Two cables leave a small plastic box on the side of a motor, and dust must not follow them in. Origin: the box wall's inner face at the middle of its notch, on the flat that the box is screwed to; z runs outward along the cables, y away from the flat.

The wall is 2 mm thick at the flat and, with its draft, 1.65 mm at the notch's top. Its notch is open to the flat, 19 mm wide there, narrowing to 17.6 mm at its 10 mm height, with 3 mm top corners. The cables are 7 mm across at x −4.3 and 5.5 mm at x +4.3, both at y 5.3. Inside, a rib leaves 3 mm behind the wall at the flat, closing to 2.6 mm under the roof, which is 11 mm above the flat. Outside, the motor's face can stand 0.9 mm above the flat.

The box comes down over the piece as its screws are tightened. Cable pull is taken elsewhere. Stray oil and 0 to 40 °C air, plus the motor's warmth. 20,000 a year.

Tightening the box can do the sealing, so the piece is moulded oversize in NBR, which stands oil. Its body is 10.8 mm high in a 10 mm notch, and 0.8 mm wider than the notch. The screws squeeze it onto both cables and the flat. The sides lean 4° like the notch, so the box slides down over it and wedges it.

A lip on each side of the wall overlaps the notch by 0.8 mm and keeps the grommet from being pushed through. The inner lip is 2.5 mm thick and fits the 2.6 to 3 mm before the rib. The outer one is only 0.8 mm, thin enough to strip out of the mould, and starts 0.9 mm above the flat to clear the motor's face.

The holes match the cables at 7 and 5.5 mm. A collar with a 0.8 mm wall continues each one outside.

CAD program (FreeCAD, mm):

```python
"""Grommet. z runs along the cables, from the inner face of the box's wall; the box squeezes it onto them."""

import math
import FreeCAD as App
import Part
from FreeCAD import Vector

FRAME = 86
BOX_W = 37
BOX_WALL = 2
BOX_SEAT = 42.1
GROMMET_W, GROMMET_H, GROMMET_LEAN, GROMMET_SQUEEZE = 17.6, 10, 4, 0.8  # a fifth of the rubber above and below the 7 mm cable, 15% at the 5.5 mm one
GROMMET_LIP, GROMMET_LIP_L, COLLAR_WALL, COLLAR_L = 0.8, 2.5, 0.8, 1.5
TAIL_Y = 4.3
TAIL_H = 5.3
MOTOR_TAIL_D = 7
ENCODER_TAIL_D = 5.5
TAILS = [(-TAIL_Y, ENCODER_TAIL_D), (TAIL_Y, MOTOR_TAIL_D)]  # x with its sign reversed, diameter


def tan(degrees):
    return math.tan(math.radians(degrees))


def grommet_section(width, height, z, length):
    bottom = width / 2 + GROMMET_H * tan(GROMMET_LEAN)
    top = bottom - height * tan(GROMMET_LEAN)
    outline = Part.makePolygon([
        Vector(-bottom, 0, z),
        Vector(bottom, 0, z),
        Vector(top, height, z),
        Vector(-top, height, z),
        Vector(-bottom, 0, z),
    ])
    section = Part.Face(outline).extrude(Vector(0, 0, length))
    corners = [e for e in section.Edges
               if e.CenterOfMass.y > height - 0.01 and e.BoundBox.ZLength > length / 2]
    return section.makeFillet(3, corners)


lip_w = GROMMET_W + 2 * GROMMET_LIP
height = GROMMET_H + GROMMET_SQUEEZE
inner_lip = grommet_section(lip_w, height, -GROMMET_LIP_L, GROMMET_LIP_L)
neck = grommet_section(GROMMET_W + GROMMET_SQUEEZE, height, 0, BOX_WALL)
outer_lip = grommet_section(lip_w, height, BOX_WALL, GROMMET_LIP)

# the outer lip clears the step beside the milled seat
step = FRAME - 2 * BOX_SEAT
outer_lip = outer_lip.cut(Part.makeBox(BOX_W, step, 2 * GROMMET_LIP + 2, Vector(-BOX_W / 2, -step / 2, BOX_WALL - 1)))

grommet = inner_lip.multiFuse([neck, outer_lip]).removeSplitter()
for x, d in TAILS:
    collar = Part.makeCylinder(d / 2 + COLLAR_WALL, COLLAR_L, Vector(-x, TAIL_H, BOX_WALL))
    hole = Part.makeCylinder(d / 2, GROMMET_LIP_L + BOX_WALL + COLLAR_L + 2, Vector(-x, TAIL_H, -GROMMET_LIP_L - 1))
    grommet = grommet.fuse(collar).cut(hole)

result = grommet.removeSplitter()
Part.show(result)
```
